Wires run through the middle of a robot joint whose hollow motor shaft spins at 3,030 rpm. Something must keep them off that shaft, turn with the joint's slow output and carry the output's magnetic encoder ring. Heights count from the joint's parting plane toward the motor. The output flange offers a 12 H7 bore from -10.7 to -3, and nothing but this bore may hold the part. The shaft's 14 mm bore runs from -2.7 to 79.1. A fixed plastic guide, bored 12.78 mm, follows at 79.9 to 82.9. The encoder ring has a 12 mm bore 5.4 mm long, its underside belongs at 83.5, and an M2.5 set screw stands 3.3 mm above that. The wire bundle is about 3 mm thick and twists a full turn either way. Each robot has two such joints: 5,000 parts a year.

A 304 tube, 12.7 mm across with a 1.6 mm wall, fits the gap. It clears the spinning shaft by 0.65 mm all round and runs in the guide with 0.08 mm of play. Standard drawn tube may be 0.1 mm over size and would bind there, so the tube is ordered with its outside ground to 12.7 h9 (+0/-0.043 mm). That keeps the play between 0.08 and 0.12 mm in a guide of nominal bore, and only the ends need turning. The 9.5 mm bore leaves the bundle free to twist.

The flange end is turned to 12.05 mm over 7.7 mm, up to a shoulder that stops at -3. Since this press fit alone holds the tube, the seat is kept to h7. With both parts at their limits, 0.05 - 0.018 - 0.018 = 0.014 mm of interference remains.

At the other end an 11.96 mm seat takes the encoder ring, and its shoulder at 83.5 sets the ring's height. A flat 0.3 mm deep and 4 mm long gives the set screw a square footing and keeps its burr out of the ring's bore. The mouths are chamfered 0.3 mm for the wires.

The part in CadQuery (millimetres):

```python
"""Large cable tube."""

import cadquery as cq

TUBE_PRESS = 0.05  # the turned cable tube in its flange's H7 bore
PILOT_PLAY = 0.04  # comes off a spigot, or a seat that is glued
GAP = 1  # between a joint's housing and the lip that its flange carries
SEAL_WIDTH = 3
SHIELD = 4
READER = 0.9
AIR_GAP = 0.5
ENCODER_HUB = 5.4
TUBE_FLAT, TUBE_FLAT_LENGTH = 0.3, 4  # under the set screw
STANDOFF = 10
BOARD = 1.6


class ShaftSize:
    """A motor shaft with the bearings, brake and encoders that ride on it"""

    def __init__(self, name, tube_d, tube_seat_d, tube_bore_d):
        self.name = name
        self.tube_d = tube_d
        self.tube_seat_d = tube_seat_d
        self.tube_bore_d = tube_bore_d


class JointSize:
    """One size of joint. Heights run from the housing's output end toward the cap; angles start at the side port."""

    def __init__(self, name, lip, shaft, deck_z):
        self.name = name
        self.shaft = shaft
        self.flange = GAP + lip
        self.shield_z = deck_z + SHIELD
        self.board_z = self.shield_z + STANDOFF
        self.output_ring_z = self.board_z + BOARD + READER + AIR_GAP
        self.tube_z = self.output_ring_z + ENCODER_HUB


HEAVY = ShaftSize("Heavy", tube_d=12.7, tube_seat_d=12, tube_bore_d=9.5)
LARGE = JointSize("Large", lip=9.7, shaft=HEAVY, deck_z=66.5)


def tube_flat_r(s):
    return (s.tube_seat_d - PILOT_PLAY) / 2 - TUBE_FLAT


j = LARGE

s = j.shaft
bore, seat, ring_seat, outer = s.tube_bore_d / 2, (s.tube_seat_d + TUBE_PRESS) / 2, (s.tube_seat_d - PILOT_PLAY) / 2, s.tube_d / 2

tube = (
    cq.Workplane("XZ")
    .polyline([
        (bore, -j.flange), (seat, -j.flange), (seat, -SEAL_WIDTH), (outer, -SEAL_WIDTH),
        (outer, j.output_ring_z), (ring_seat, j.output_ring_z), (ring_seat, j.tube_z), (bore, j.tube_z)])
    .close()
    .revolve(360, (0, 0, 0), (0, 1, 0))
    .faces("<Z or >Z").edges().chamfer(0.3)
)
flat = (
    cq.Workplane("XY", origin=(0, tube_flat_r(s), j.tube_z - TUBE_FLAT_LENGTH))
    .box(s.tube_d, 1, TUBE_FLAT_LENGTH, centered=(True, False, False))
)

result = tube.cut(flat)
```
